- Carries one stirring impeller in the bowl of a drink dispenser. Staff lift it out every day.
- Datum: the bowl's inner floor, z = 0, on the axis.
- Socket in the floor: blind, 9 mm high, bore 5.95 mm at the bottom and 6.1 mm at the top, 10 mm outside.
- Impeller: bore 6.0 mm. A hollow 17 mm across and 9 mm deep in its underside goes over the socket. It is 25 mm high, turns at 250 rpm and is pulled down by a magnet.
- Its underside must run at least 1 mm clear of the floor.
- Above it, a 3 mm plastic bridge, with a 3.8 mm hole that is slit so that it can spread, snaps onto the axle, steadies it and keeps the impeller on, with about 1 mm of play.
- Juice, tea, detergent.
- 8,000 a year, two per machine.

Acid drinks and a rubbing plastic impeller call for a smooth, corrosion-resistant journal, so the axle is stainless 304, turned from bar and tumbled smooth.

The journal is 5.8 mm across, 0.2 mm less than the impeller's bore and loose enough in the socket to lift out by hand. It stops 0.5 mm above the socket's bottom, so that the flange takes the load and not the tip.

The flange is 14 mm across and 1.8 mm thick, and rests on the socket. The impeller's hollow is as deep as the socket is high, so the flange's thickness is also the impeller's clearance over the floor: 1.8 mm, with 0.8 mm left for wear.

The journal ends at z 28, 1.2 mm above the impeller, and its shoulder carries the bridge. A neck 3.6 mm across and 3.2 mm long takes the bridge, under a 4.5 mm head with a tapered underside, which lets the bridge pull off again.

The part in CadQuery (millimetres):

```python
"""Axle."""

import cadquery as cq

AXLE_D = 5.8
AXLE_END = 0.5
AXLE_PIN = 9
FLANGE_D = 14
FLANGE_H = 1.8
TIP_D = 4.5
TIP_H = 7
TIP_NECK = 3.6
IMPELLER_H = 25
JOURNAL_TOP = FLANGE_H + IMPELLER_H + 1.2
BAFFLE_T = 3

r, neck, tip = AXLE_D / 2, TIP_NECK / 2, TIP_D / 2
under, top = JOURNAL_TOP + BAFFLE_T + 0.2, JOURNAL_TOP + TIP_H

axle = (
    cq.Workplane("XZ")
    .polyline([
        (0, AXLE_END), (r - 0.5, AXLE_END), (r, AXLE_END + 0.5), (r, JOURNAL_TOP), (neck, JOURNAL_TOP), (neck, under), (tip, under + 0.8),
        (tip, top - 1), (tip - 0.6, top), (0, top),
    ])
    .close()
    .revolve(360, (0, 0), (0, 1))
)
flange = cq.Workplane("XY").workplane(offset=AXLE_PIN).circle(FLANGE_D / 2).extrude(FLANGE_H)

result = axle.union(flange)
```
